Design the base plate of a ram that pushes a machining head forward by 250 mm. Measure from its front face (y, backward) and the screw's centreline (x).

- An upright plate carrying the head is welded to the front face, and reaches 5.6 mm below the underside. The head weighs 65 kg, centred at x -48, 372 mm ahead of the front carriages; cutting adds 465 N, 437 mm ahead.
- Two stiffening ribs are welded on top at x -70 and 40.
- Four carriages below: x ±70, y 292 and 432. Each has four M5 threads, 6 mm deep, at 32 x 36 mm. M5 x 20 screws come from above.
- Nut housing: four M6 at x ±25.5, y 293 and 313.
- An oil line comes down at x 0, y 279.
- Fully back, a motor bracket 82 mm wide stands from y 419 on.
- The front 195 mm leaves through an opening that ends at x 82.
- 200 a year.

The ribs take most of the bending; this plate has to give four carriages one flat seat. It is S235, since it is welded, cut by laser from 19.05 mm and ground to 18.6 mm, the underside after welding. There the wheel runs across the plate and stops short of the upright, which stands 5.6 mm proud; the carriages' seats begin only at y 267.

It is 190 mm wide over the carriages and 472 mm long. Two things cut into that outline:

- A fork 88 mm wide starts at y 409. It clears the motor bracket by 3 mm at each side and 10 mm at its root, so the rear carriages can stand beside the motor.
- The right edge of the nose steps in to x 74, 8 mm inside the opening, and widens again behind y 213.

The carriage holes are counterbored 3.8 mm. An M5 x 20 then reaches 20 - 14.8 = 5.2 mm into the 6 mm thread without bottoming. All holes are made in one holding, so carriages and nut agree.

The model, in CadQuery:

```python
"""Y slide. Here y is 17 more than in the brief: the front face is at y 17. The underside is at z 55."""

import cadquery as cq


def both(size, middle=0):
    return (middle - size, middle + size)


GROUND = 18.6  # beds and slides: plate of 19.05, ground on both faces
CLEARANCE = {3: 3.4, 4: 4.5, 5: 5.5, 6: 6.6, 8: 9, 10: 11, 12: 13.5}
COUNTERBORE = {5: 10, 6: 11, 8: 15, 10: 18, 12: 20}
BEAM_FRONT = 600
RAIL_20 = dict(m=5, top=30, along=36, across=32)
SCREW_20 = dict(nut_long=51, flange_t=10, buffer=7)
OIL_WAY_D = 6.6
SHORT_TRAVEL = 250
Y_OUT = 27
RISER_X = 70
RISER_H = 25
SHOULDER = 349
BLOCK_Y = (309, 449)
SLIDE_HALF = 95
SLIDE_END = 489
SLIDE_NOTCH = (44, 426)
SLIDE_LOW = RISER_H + RAIL_20["top"]
NUT_Y = SHOULDER - SCREW_20["buffer"] - SCREW_20["nut_long"]
HOUSING = (63.5, 38.1, 24)
BLOCK_SINK = {5: 3.8, 6: 6.1}
HEAD_X = -48
HEAD_HALF = 122
HEAD_BACK = 590

# The screws of carriages that run along y
SLIDE_HOLES = [
    (x, y)
    for block_x in both(RISER_X)
    for block_y in BLOCK_Y
    for x in both(RAIL_20["across"] / 2, block_x)
    for y in both(RAIL_20["along"] / 2, block_y)
]
SLIDE_NUT_HOLES = [
    (x, y)
    for x in both(25.5)
    for y in both(10, NUT_Y + SCREW_20["flange_t"] + HOUSING[1] / 2)
]
SLIDE_OIL_WAY = (0, NUT_Y + SCREW_20["flange_t"] / 2)
Y_SLIDE_START = HEAD_BACK - BEAM_FRONT + Y_OUT

# The plate that rides on a short axis, forked round the motor
half, root = SLIDE_NOTCH
plate = (
    cq.Workplane("XY", origin=(0, 0, SLIDE_LOW))
    .polyline([
        (SLIDE_HALF, Y_SLIDE_START),
        (SLIDE_HALF, SLIDE_END),
        (half, SLIDE_END),
        (half, root),
        (-half, root),
        (-half, SLIDE_END),
        (-SLIDE_HALF, SLIDE_END),
        (-SLIDE_HALF, Y_SLIDE_START),
    ])
    .close()
    .extrude(GROUND)
)
plate = plate.edges("|Z").edges(">>Y[-2]").fillet(5)  # root of the notch
plate = plate.edges("|Z").edges(">X or <X").edges(">Y").fillet(5)  # outer corners

plate = (
    plate.faces(">Z")
    .workplane(origin=(0, 0, 0))
    .pushPoints(SLIDE_HOLES)
    .cboreHole(CLEARANCE[RAIL_20["m"]], COUNTERBORE[RAIL_20["m"]], BLOCK_SINK[RAIL_20["m"]])
    .pushPoints(SLIDE_NUT_HOLES)
    .hole(CLEARANCE[6])
    .pushPoints([SLIDE_OIL_WAY])
    .hole(OIL_WAY_D)
)

# its nose is no wider than the head, and runs out through the opening
edge = HEAD_X + HEAD_HALF
nose_side = (
    cq.Workplane("XY", origin=(0, 0, SLIDE_LOW))
    .polyline([(edge, 0), (SLIDE_HALF, 0), (SLIDE_HALF, SHORT_TRAVEL), (edge, SHORT_TRAVEL - 20)])
    .close()
    .extrude(GROUND)
)

result = plate.cut(nose_side)
```
